- One of 48 channels in a pipetting head, at 4.5 mm pitch. A disposable tip is pressed on to it, and a piston moves liquid through air in its bore.
- Heights count from the free lower end.
- Tip: mouth 2.69 mm, its bore narrowing by 0.06 mm per mm of depth. The mouth sits 5 mm up. Pressing on takes 6.9 N, and up to 19 N strips it off.
- Block: 3.02 mm bore from 14 to 23 mm up, with a flat bearing face at 14 mm. The top 1.15 mm belongs to an O-ring that rests on the nozzle.
- A plate rests against the block and the nozzle 13 mm up.
- Piston: 1.3 mm, its end moving between 2.4 and 18.9 mm up.
- A stripper with 3.0 mm holes slides along the nozzle, from 11.8 mm up to near its end.
- Wiped with 70% ethanol; 9,600 a year.

Everything here is round and on one axis, and 9,600 a year suits a lathe. Stainless 303 turns well and stands the ethanol; the parts are passivated.

- **Cone:** 2.45 mm near the end, growing by 0.04 mm per mm. The tip's bore widens faster, so it grips only over the first 2 mm, with 0.04 mm of interference at the end. A 0.3 mm lead starts it.
- **Shoulder:** the body grows to 2.8 mm above the cone, wider than the tip's 2.69 mm mouth, so a tip can't ride up. It still clears the stripper by 0.1 mm a side.
- **Collar:** 3.6 mm across and 1 mm high, it fills the space between plate and bearing face. It takes the press force on 3.0 mm²: 6.9 / 3.0 = 2.3 MPa.
- **Shank:** 3 mm, bonded in the block. Stripping loads the bond with 19 / (π × 3 × 7.5) = 0.27 MPa.
- **Bore:** 1.5 mm, which leaves the piston 0.1 mm all round.
- **Length:** 21.85 mm, which leaves the O-ring its 1.15 mm.

The model, in CadQuery:

```python
"""Nozzle. Tip cone and cylinder in one."""

import cadquery as cq

NOZZLE_END, NOZZLE_TAPER, NOZZLE_CONE, NOZZLE_LEAD, NOZZLE_D, NOZZLE_BORE = 2.45, 0.04, 5, 0.3, 2.8, 1.5
PUMP_LOW = 13
PUMP_TOP = 23
SEAL_ROOM = 1.15
NOZZLE_SHANK = 3
NOZZLE_COLLAR = 3.6
NOZZLE_COLLAR_H = 1
NOZZLE_L = PUMP_TOP - SEAL_ROOM
NOZZLE_FRONT = [(NOZZLE_END - 0.4, 0), (NOZZLE_END, NOZZLE_LEAD), (NOZZLE_END + NOZZLE_TAPER * (NOZZLE_CONE - NOZZLE_LEAD), NOZZLE_CONE), (NOZZLE_D, NOZZLE_CONE + 0.5), (NOZZLE_D, PUMP_LOW), (NOZZLE_COLLAR, PUMP_LOW)]
NOZZLE_BACK = [(NOZZLE_COLLAR, PUMP_LOW + NOZZLE_COLLAR_H), (NOZZLE_SHANK, PUMP_LOW + NOZZLE_COLLAR_H), (NOZZLE_SHANK, NOZZLE_L - 0.3), (NOZZLE_SHANK - 0.2, NOZZLE_L)]


def revolved(*points):
    return cq.Workplane("XZ").polyline(points).close().revolve(360, (0, 0, 0), (0, 1, 0))


bore = NOZZLE_BORE
profile = NOZZLE_FRONT + NOZZLE_BACK

result = revolved((bore / 2, profile[0][1]), *[(d / 2, z) for d, z in profile], (bore / 2, profile[-1][1]))
```
